- Bolts one end of a tall steel door to its frame. A handle in the door's middle drives one such part up and one down.
- Datum: the handle's spindle, measured along the door. All figures are for the locked state.
- Drive: a link with a 6 mm rivet, at 128 mm. Turning the handle 90° pulls the rivet back 32 mm.
- Two guides on the door, at 260 and 950 mm; the outer one is 3 mm thick. Their slots are cut to suit, with 0.3 mm play a side.
- The frame's edge is at 1,010 mm. A keeper stands in from it to 980 mm, and its ramp draws the door in by 6 mm.
- Load: 430 N square to the door at the keeper, from storm wind and the seal.
- Outdoors behind a seal. 1,800 a year, six per product.

Reach comes first. The tip ends at 1,005 mm, 5 mm short of the frame, and overlaps the keeper by 25 mm. Drawn back 32 mm it stands at 973 mm, which is 7 mm clear of the keeper and still inside the outer guide.

The section follows from the overhang. At worst, 430 N acts 52 mm beyond the guide and bends the bar with 22.4 N·m. A flat of 20 × 8 mm has a section modulus of 213 mm³, so the stress is 105 MPa, under half the yield of S235. At 5 mm thick it would be 268 MPa and bend for good.

The bar is laser-cut from 8 mm plate, 887 mm long, and zinc-plated because it slides and paint would scrape off. Its corners are rounded to 4 mm. The only hole is 6.2 mm for the rivet, 10 mm from the end.

CAD program (CadQuery, mm):

```python
"""Lock bar. The origin is the rivet's hole, 128 mm from the spindle; x points to the tip."""

import cadquery as cq

TOP = 2220
BASE_H = 140
POST = 60
LINTEL = TOP - POST
WALL_H = LINTEL - BASE_H
LOCK_CRANK, LOCK_LINK, LOCK_RIVET = 28, 100, 6
LOCK_BAR_W, LOCK_BAR_T, LOCK_REACH = 20, 8, WALL_H / 2 - 5

bar = (
    cq.Workplane("XY", origin=(-10, 0, -LOCK_BAR_T))
    .box(
        LOCK_REACH - LOCK_CRANK - LOCK_LINK + 10,
        LOCK_BAR_W,
        LOCK_BAR_T,
        centered=(False, True, False),
    )
    .edges("|Z")
    .fillet(4)
    .faces(">Z")
    .workplane(origin=(0, 0, 0))
    .hole(LOCK_RIVET + 0.2)
)

result = bar
```
